A micro PC of 1.2 kg sits in the base of our laboratory dispenser, and it needs a support that holds its underside 13.0 mm above the floor so that its face lines up with the front opening. Take the middle of the PC's footprint as datum.

The PC is 182 wide and 178 deep, with four M4 threads underneath at ±50, ±50. The floor is a flat 1.5 mm sheet with four 4.5 mm holes at x ±87, y ±50, reached only from below. It also has 10 mm holes straight under the PC's threads, so a driver can come up through it. The PC slides in from the front after the support is in place, and must come out again without disturbing it. Dry room air, no shock beyond carrying the machine. We build 40 a year.

The PC covers the floor screws, so both joints have to be worked from below, and the support must leave a hollow for the PC's screw heads. A hat section does that in one piece: 1.52 mm 5052 sheet, laser-cut, bent four times and anodised.

The crown is 150 wide and 130 long, which takes the 100 mm square with 25 mm to spare at each side. Its top lies 12.98 above the floor, and the 11.5 mm beneath it is room for a button head 2.2 high and the driver.

A foot 20 wide runs along each side. M4 clinch nuts in the feet take the floor screws, because nobody can hold a loose nut once the PC is in. The load is only 12 N, so the sheet's thickness is set by the clinch nuts and by handling, not by strength.

The part in build123d (millimetres):

```python
"""PC cradle."""

from typing import NamedTuple
from build123d import *

UP = (0, 0, 1)
DOWN = (0, 0, -1)
SHEET = 1.52
FOOT_H = 13.5
FLOOR = FOOT_H + SHEET
PC_Z = 28
CRADLE_W, CRADLE_FOOT, CRADLE_L, VESA = 150, 20, 130, 100
CLEARANCE = {2: 2.4, 2.5: 2.9, 3: 3.4, 4: 4.5, 5: 5.5, 6: 6.6}
COUNTERBORE = {2: 4.4, 2.5: 5, 3: 6, 4: 7.5}
CLINCH_HOLE = {3: 4.2, 4: 5.4}


class Holes(NamedTuple):
    """Like holes that start at spots and run one way."""

    spots: list
    along: tuple
    d: float
    depth: float
    through: bool = True
    tap: float = 0
    pitch: float = 0
    thread: float = 0
    ream: bool = False
    sink: float = 0
    seat: float = 0
    seat_depth: float = 0


def clearance(spots, along, size, thick, seat_depth=0):
    return Holes(spots, along, CLEARANCE[size], thick, seat=COUNTERBORE[size] if seat_depth else 0, seat_depth=seat_depth)


def drill(table):
    """Cuts a table of holes into the part that is being built."""
    for h in table.values():
        r = (h.tap or h.d) / 2
        rim = [(h.seat / 2, 0), (h.seat / 2, h.seat_depth), (r, h.seat_depth)] if h.seat else [(h.sink / 2, 0), (r, h.sink / 2 - r)] if h.sink else [(r, 0)]
        wall = [(r, h.thread), (h.d / 2, h.thread), (h.d / 2, h.depth)] if h.tap and h.thread < h.depth else [(r, h.depth)]
        point = (0, h.depth + (0 if h.through else 0.3 * h.d))
        tool = Solid.revolve(Face(Wire.make_polygon([(a, 0, b) for a, b in [(0, 0), *rim, *wall, point]])), 360, Axis.Z)
        with Locations(*[Plane(spot, z_dir=h.along) for spot in h.spots]):
            add(tool, mode=Mode.SUBTRACT)


def grid(xs, ys, zs):
    """Every point with one of these x, y and z."""
    xs, ys, zs = (v if isinstance(v, (tuple, list)) else [v] for v in (xs, ys, zs))
    return [(x, y, z) for x in xs for y in ys for z in zs]


def both(half):
    return (-half, half)


def corners(sketch, points):
    """The sketch's vertices that lie nearest to these points."""
    return [sketch.vertices().sort_by_distance((*p, 0))[0] for p in points]


def outline(*points):
    """A polygon of points (x, y) or (x, y, corner radius)."""
    with BuildSketch() as sketch:
        Polygon(*[p[:2] for p in points], align=None)
        for r in sorted({p[2] for p in points if len(p) > 2}):
            fillet(corners(sketch, [p[:2] for p in points if p[2:] == (r,)]), r)
    return sketch.sketch


def bent_section(points, t, r):
    """The section of a bent sheet that lies to the left of a line through the points; r is the inside radius."""
    line = [Vector(p) for p in points]
    left = [Vector(a.Y - b.Y, b.X - a.X).normalized() for a, b in zip(line, line[1:])]
    near, far = [points[0]], [tuple(line[0] + left[0] * t)[:2]]
    for p, m, n in zip(line[1:], left, left[1:]):
        q, radii = p + (m + n) * (t / (1 + m.dot(n))), (r + t, r) if m.cross(n).Z > 0 else (r, r + t)
        near.append((p.X, p.Y, radii[0]))
        far.append((q.X, q.Y, radii[1]))
    return outline(*near, points[-1], tuple(line[-1] + left[-1] * t)[:2], *far[::-1])


PC_SCREWS = grid(both(VESA / 2), both(VESA / 2), 0)
CRADLE_SCREWS = grid(both(CRADLE_W / 2 + CRADLE_FOOT - 8), both(50), 0)
CRADLE_H = PC_Z - FLOOR
PC_CRADLE_HOLES = {
    "pc": clearance([(x, y, CRADLE_H - SHEET) for x, y, _ in PC_SCREWS], UP, 4, SHEET),
    "nuts": Holes([(x, y, SHEET) for x, y, _ in CRADLE_SCREWS], DOWN, CLINCH_HOLE[4], SHEET),
}
holes = PC_CRADLE_HOLES

a, b, top = CRADLE_W / 2 + CRADLE_FOOT, CRADLE_W / 2 - SHEET, CRADLE_H - SHEET
with BuildPart() as cradle:
    extrude(Plane.XZ * bent_section([(-a, 0), (-b, 0), (-b, top), (b, top), (b, 0), (a, 0)], SHEET, SHEET), CRADLE_L / 2, both=True)
    drill(holes)

result = cradle.part
```
